Inside a hollow robot joint, this shaft carries the motor's rotor and turns the gear's wave generator at 3,000 rpm, round a fixed-length cable tube 18 mm in diameter. Along the axis, from the wave generator's motor-side face toward the motor, sit: a seal of 22 mm bore at −18 to −14; the wave generator (24 mm bore with a flat 11.22 mm off the axis) at −10 to 0; a 25 mm lip seal at 0.5 to 4.5; a 25 × 37 × 7 bearing at 5.5 to 12.5; the bonded rotor, 28 mm bore, at 21 to 41; a second such bearing at 45 to 52; a brake disc with the wave generator's bore and flat at 61.9 to 64.9; and a bonded encoder ring, 22.02 mm bore, at 67.5 to 69.5. The motor gives 1.5 N m and the brake holds 2 N m, a spring loads the bearings with 160 N along the axis, grease is present, and 600 are needed a year.

The cable tube sets the size. A 19 mm bore leaves 0.5 mm round it, and the outside steps up from there. Strength isn't the limit: at the wave generator's seat, 24 mm over 19 mm, 2 N m gives about 1 MPa of shear.

I turn the shaft from C45, which grinds well for seals and bearings, and blacken it. The bearing seats are ground to 25.005 mm, slightly tight in the inner rings. The 22 mm land for the seal is ground too. Plain C45 would be too soft for both seals: at 3,000 rpm the 25 mm lip rubs at 3.9 m/s, which calls for at least 45 HRC, and it has about 200 HB, under 20 HRC. So the shaft is hardened and tempered to 45–50 HRC after rough turning. The whole outside, with its groove and flats, is finished after that, as the rotor, the wave generator and the encoder ring leave no room for distortion.

Between the bearings the shaft is 28 mm, less 0.04 mm for the rotor's adhesive. Its ends are the shoulders that carry the 160 N preload from one inner ring to the other. A 31 mm collar stops the rotor at its place.

Two milled flats, 11.2 mm off the axis, drive the wave generator and the brake disc. The wave generator is held between a small shoulder and a circlip in a 1.3 mm groove, so it can't creep along the shaft.

The part in CadQuery (millimetres):

```python
"""Large rotor shaft, hardened and tempered to 45-50 HRC before its outside is finished. The wave generator's motor-side face lies at z = 39, and the motor toward +z."""

import cadquery as cq


class LARGE:
    shaft, shaft_bore, flat, hub = 25, 19, 11.2, 28
    width, seat, web, floor = 7, 29, 39, 52
    stator_at, stator_length = 57, 26
    shield, brake_length = 94, 13


SLIP = 0.04
SNUG = 0.02
RING_GRIP = 0.005
CIRCLIP_GROOVE = 1.3
RING = 2


def profile(*corners):
    """Half the section of a round piece: corners are (diameter, z)."""
    return cq.Workplane("XZ").polyline([(d / 2, z) for d, z in corners]).close()


def ring(bore, d, low, high):
    return profile((bore, low), (d, low), (d, high), (bore, high))


def bearing_levels(j):
    """Undersides of the rotor's two bearings."""
    return j.floor - 0.5 - j.width, j.stator_at + j.stator_length + 1


def brake_at(j):
    return j.shield - 1


def encoder_at(j):
    return brake_at(j) + j.brake_length


def shaft_land(j):
    """Diameter of both ends of the rotor shaft; and from where to where the lower one reaches, on which the seal of 22 mm bore runs."""
    return j.shaft - 3, j.seat - 9, j.seat - 3


def shaft_flats(j):
    """From and to: the wave generator's flat and the brake's."""
    return (shaft_land(j)[2], j.web), (brake_at(j), encoder_at(j) + 0.5)


def circlip_groove(j):
    """Diameter, from and to."""
    return j.shaft - 2.1, j.seat - CIRCLIP_GROOVE, j.seat


def rotor_shaft_section(j, stock=0):
    """stock lies on the bearings' seats and the seals' lands until they are ground."""
    (land, low, step), (front, rear), ring_at = shaft_land(j), bearing_levels(j), shaft_flats(j)[1][1]
    end, seat, hub, collar = j.shaft - 1 - SNUG, j.shaft + RING_GRIP + stock, j.hub - SLIP, j.stator_at + 3
    top = ring_at + RING
    return profile(
        (j.shaft_bore, low),
        (land + stock - 2 * 0.4, low), (land + stock, low + 0.4),
        (land + stock, step),
        (end - 2 * 0.3, step), (end, step + 0.3),
        (end, j.web), (end + 0.6, j.web),
        (seat, j.web + 0.9), (seat, front + j.width),
        (hub, front + j.width), (hub, j.stator_at),
        (j.hub + 3, j.stator_at), (j.hub + 3, collar),
        (hub, collar),
        (hub, rear - 0.2), (hub - 2 * 0.2, rear),
        (seat, rear), (seat, rear + j.width + 0.2),
        (end, rear + j.width + 1.1),
        (end, ring_at - 0.3), (end - 2 * 0.3, ring_at),
        (land, ring_at),
        (land, top - 0.2), (land - 2 * 0.2, top),
        (j.shaft_bore, top),
    )


j = LARGE

groove, low, high = circlip_groove(j)
piece = rotor_shaft_section(j).revolve(360, (0, 0, 0), (0, 1, 0))
piece = piece.cut(ring(groove, j.hub, low, high).revolve(360, (0, 0, 0), (0, 1, 0)))
for low, high in shaft_flats(j):
    piece = piece.cut(
        cq.Workplane("XY")
        .box(j.shaft, j.shaft, high - low, centered=(False, True, False))
        .translate((j.flat, 0, low))
    )

result = piece
```
